A pin crosses a forked horn on a robot's wrist and carries a rod's bearing in the middle of the fork. The pin is fixed in one cheek and ends inside the bearing; this part ties its free end to the other cheek. Measured from the fork's middle, that cheek runs from 28 to 64 mm and has a 40 mm H7 bore. The bearing's inner ring, 30 mm in the bore and 44 mm across its face, ends at 22 mm, behind a 50 mm opening in the rod's eye. The pin ends at 21.5 mm and has an M10 thread, 22 mm deep, in its end. The inner ring must be clamped endwise, and the rod loads the pin with up to 4.6 kN, half of it at this cheek. Nothing may stand out beyond the cheek. 300 needed yearly.

One turned sleeve can do both jobs: it fills the cheek's bore, and it presses on the bearing's inner ring.

It is 39.95 mm in diameter, so it slides into the bore by hand, and 42 mm long, from the ring's face to the cheek's outer face. The pin stops 0.5 mm short of the ring's end, so an M10 screw through the sleeve clamps the ring before the sleeve can touch the pin.

The screw's head is sunk 11 mm in an 18 mm counterbore and stays inside the cheek. With 31 mm of sleeve under the head, a 45 mm screw enters the pin by about 13 mm.

Side load passes from ring to sleeve by friction. At 30 kN of screw tension and a coefficient of 0.12 that is 3.6 kN, against 2.3 kN needed. C45 bears the clamping pressure. Turning gives the whole shape.

The model, in FreeCAD:

```python
"""Horn sleeve. Its z counts outward from the inner ring's face, which lies 22 mm from the fork's middle."""

import FreeCAD as App
import Part
from FreeCAD import Vector

CLEARANCE = {3: 3.4, 4: 4.5, 5: 5.5, 6: 6.6, 8: 9, 10: 11, 12: 13.5, 16: 17.5, 20: 22}  # ISO 273
COUNTERBORE = {6: 11, 8: 15, 10: 18, 12: 20, 16: 26, 20: 33}  # DIN 974
SLIP = 0.05
LEAD_IN = 0.8
EYE_WIDE = 50
EYE_SHOULDER = 3
EYE_SEAT = EYE_SHOULDER - EYE_WIDE / 2
PIN_D = 40
PLATE_TOP_BOSS = (45, 32, 64)
PIN_SEAT = PLATE_TOP_BOSS[2]


def steps(*rows):
    """A turned profile from rows (diameter, from, to): up the outside, then down the bore, if there is one."""
    corners = [(d / 2, z) for d, *ends in rows for z in ends]
    return corners if rows[-1][2] < rows[-1][1] else [*corners, (0, rows[-1][2]), (0, rows[0][1])]


def broken(profile, edge=LEAD_IN):
    """The same profile with a chamfer on each square outer corner."""
    corners, points = [], [Vector(x, y, 0) for x, y in profile]
    for before, here, after in zip(points[-1:] + points, points, points[1:] + points[:1]):
        come, go = here - before, after - here
        size = min(edge, come.Length / 3, go.Length / 3)
        come.normalize()
        go.normalize()
        square = here.x > 0 and come.cross(go).z > 0.99
        corners += [here - come * size, here + go * size] if square else [here]
    return [(p.x, p.y) for p in corners]


SLEEVE_LONG = PIN_SEAT + EYE_SEAT
HORN_SLEEVE = broken(steps((PIN_D - SLIP, 0, SLEEVE_LONG), (COUNTERBORE[10], SLEEVE_LONG, SLEEVE_LONG - 11), (CLEARANCE[10], SLEEVE_LONG - 11, 0)))

points = [Vector(x, 0, z) for x, z in HORN_SLEEVE]
profile = Part.Face(Part.makePolygon(points + points[:1]))

result = profile.revolve(Vector(0, 0, 0), Vector(0, 0, 1), 360)
Part.show(result)
```
